We need a seal between a hull's open end and its plastic cap, to IP65. Take x from the hull's centre plane and z from the ground.

The hull's end face is a box from x = −55 to 55 and z = 40 to 159.5. Its floor and roof are 4 mm thick, its side walls mostly 3.5 mm or more. In each side wall a channel that is open to the weather runs at x = 48.5 to 51.9, z = 111.7 to 125.5, only 3 mm from the dry inside.

Four M4 screws at x = ±50, z = 45 and 154 draw the cap on. Round each, a stop ring of 3.4 mm radius holds cap and hull 1.3 mm apart. Beside the channels the cap is hollow out to x = ±50.5 up to z = 108; from there the hollow's edge slopes in to x = ±44 at z = 114.5. The screw holes needn't be dry. Caps come off for service and go back on the same seal. Yearly need: 2,000.

The gap is fixed at 1.3 mm, so a 2 mm sheet of closed-cell EPDM foam is squeezed by 35 %. That is soft enough for a plastic cap held at four corners, and the foam springs back for the next fitting. A steel-rule die cuts it in one stroke.

The band passes inside the four screws, which leaves their holes outside the sealed room. Its corners are notched to a 3.5 mm radius round the stop rings, 0.1 mm clear of them, so the rings also locate it. It is 3.7 mm wide at its narrowest.

Beside the two open channels it widens inward to x = 44.5. There it covers the whole 3 mm land between channel and inside, which is the place where water has the shortest way in. But the cap doesn't press on all of it: at each channel's lower inner corner the slope of the cap's hollow leaves only 1.2 mm of squeezed foam. Before the caps are made, that slope must be set 2.5 mm lower, which gives 3 mm there.

The part in CadQuery (millimetres):

```python
"""Cap gasket, drawn lying flat: x is the hull's x, y is the height above the ground (the brief's z), and z runs through the foam's thickness."""

import cadquery as cq

WALL_X = 55
BODY_Z0 = 40
DECK_Z = 159.5
PORTS = [(side * 50, z) for side in (1, -1) for z in (45, 154)]
GASKET_T = 2
STOP_R = 3.4


def both_sides(half):
    """A closed outline from its right half."""
    return [*half, *[(-x, y) for x, y in reversed(half) if x]]


def gasket():
    """A band that passes inside the four screws; the cap's stop rings locate its corners."""
    (x, top), (_, low), room, edge = PORTS[1], PORTS[0], STOP_R + 0.1, WALL_X + 0.5
    outer = [(x - room, BODY_Z0 - 0.5), (x - room, low + room), (edge, low + room), (edge, top - room), (x - room, top - room), (x - room, DECK_Z)]
    inner = [(42.8, 43.2), (42.8, 52.3), (45.5, 52.3), (49, 55.8), (49, 107), (44.5, 107), (44.5, 132), (51.5, 132), (51.5, 146.5), (42.8, 146.5), (42.8, DECK_Z - 3.8)]
    band = (
        cq.Workplane("XY")
        .polyline(both_sides(outer))
        .close()
        .extrude(GASKET_T)
        .edges("|Z")
        .filter(lambda e: abs(e.Center().x) < x and low < e.Center().y < top)
        .fillet(room)
    )
    opening = (
        cq.Workplane("XY")
        .polyline(both_sides(inner))
        .close()
        .extrude(GASKET_T)
        .edges("|Z")
        .fillet(1)
    )
    return band.cut(opening)


result = gasket()
```
